- Closes the wiring space of a hanging robot and carries its connections; IP54.
- Datum: centre of the underside, x and y in mm.
- Rests on a flat rim inside a recess 346 in diameter. Twelve M5 threads lie on a 322 circle, the first at 15°. A gasket seals out to diameter 306.
- Two M40 panel sockets with lock nuts at (±112, 0).
- Two M12 × 1.5 air unions, without nuts, at (±112, 52).
- One M24 × 1.5 battery holder, without a nut, at (−20, 118), opened from above.
- Underneath: a circuit board on four M3 screws, 82 × 52 apart about (−20, 0), and an M4 earth screw at (70, −30).
- No screw for board or earth may open a path for water.
- 200 a year.

This is a flat lid with many holes, so it is laser-cut from 5052 plate and painted. The small holes are then drilled in a jig. Underneath, a spot 12 mm across round the earth hole must then be spot-faced clean of paint, or the earth terminal has no sure contact with the lid. No forming tool is needed.

The thickness is 8 mm because of the threads. The air unions and battery holder screw straight into the plate. The M3 board holes are drilled 6 mm deep from below and the M4 earth hole 6.2 mm, which leaves 2 mm and 1.8 mm of closed metal above them. A thin sheet would need nuts or through holes there.

The disc is 338 mm across, 4 mm clear of the recess all round, and still covers the rim beyond the screws. Twelve countersunk M5 screws sit flush. The two socket holes are 40.5 mm, a clearance for M40 bodies held by their own lock nuts.

The model, in FreeCAD:

```python
"""Top cover."""

import math
import FreeCAD as App
import Part
from FreeCAD import Vector

TAP_DRILL = {3: 2.5, 4: 3.3, 5: 4.2, 6: 5, 8: 6.8, 10: 8.5}
CLEAR = {3: 3.4, 4: 4.5, 5: 5.5, 6: 6.6, 8: 9, 10: 11, 12: 13.5}
SINK = 2.24  # ISO 10642 head, in thread diameters
COVER_R = 169
COVER_T = 8
COVER_SCREW_AT = 161
COVER_SCREWS = 12
SOCKET_D, POWER_AT, SIGNAL_AT, AIR_AT, AIR_D = 40, (112, 0), (-112, 0), ((112, 52), (-112, 52)), 12
CELL_AT = (-20, 118)
CELL_HOLDER_D = 24
BOARD_AT = (-20, 0)
BOARD_HOLES = (82, 52)
BOARD_TAP = 5
COVER_EARTH = (70, -30)
EARTH_TAP = 5.1
UP = Vector(0, 0, 1)
DOWN = Vector(0, 0, -1)


def polar(radius, angle):
    return radius * math.cos(math.radians(angle)), radius * math.sin(math.radians(angle))


def circle_of(diameter, count, start=0):
    return [polar(diameter / 2, start + 360 * k / count) for k in range(count)]


def hole(origin, way, d, depth, lead=0):
    """Tools for a hole from origin along way; lead chamfers the mouth."""
    tools = [Part.makeCylinder(d / 2, depth, origin, way)]
    if lead:
        tools.append(Part.makeCone(d / 2 + lead, d / 2, lead, origin, way))
    return tools


def sunk(origin, way, size, depth):
    return hole(origin, way, CLEAR[size], depth, (SINK * size - CLEAR[size]) / 2)


COVER_HOLES = circle_of(2 * COVER_SCREW_AT, COVER_SCREWS, 15)
BOARD_SCREWS = [(BOARD_AT[0] + i * BOARD_HOLES[0] / 2, BOARD_AT[1] + j * BOARD_HOLES[1] / 2) for i in (-1, 1) for j in (-1, 1)]


cover = Part.makeCylinder(COVER_R, COVER_T)
cuts = []
for p in (POWER_AT, SIGNAL_AT):
    cuts += hole(Vector(*p, COVER_T), DOWN, SOCKET_D + 0.5, COVER_T)
for p in COVER_HOLES:
    cuts += sunk(Vector(*p, COVER_T), DOWN, 5, COVER_T)
for p in AIR_AT:
    cuts += hole(Vector(*p, COVER_T), DOWN, AIR_D, COVER_T)
cuts += hole(Vector(*CELL_AT, COVER_T), DOWN, CELL_HOLDER_D, COVER_T)
for p in BOARD_SCREWS:
    cuts += hole(Vector(*p, 0), UP, 3, BOARD_TAP)
    cuts += hole(Vector(*p, 0), UP, TAP_DRILL[3], BOARD_TAP + 1)
cuts += hole(Vector(*COVER_EARTH, 0), UP, 4, EARTH_TAP)
cuts += hole(Vector(*COVER_EARTH, 0), UP, TAP_DRILL[4], EARTH_TAP + 1.1)

result = cover.cut(cuts).removeSplitter()
Part.show(result)
```
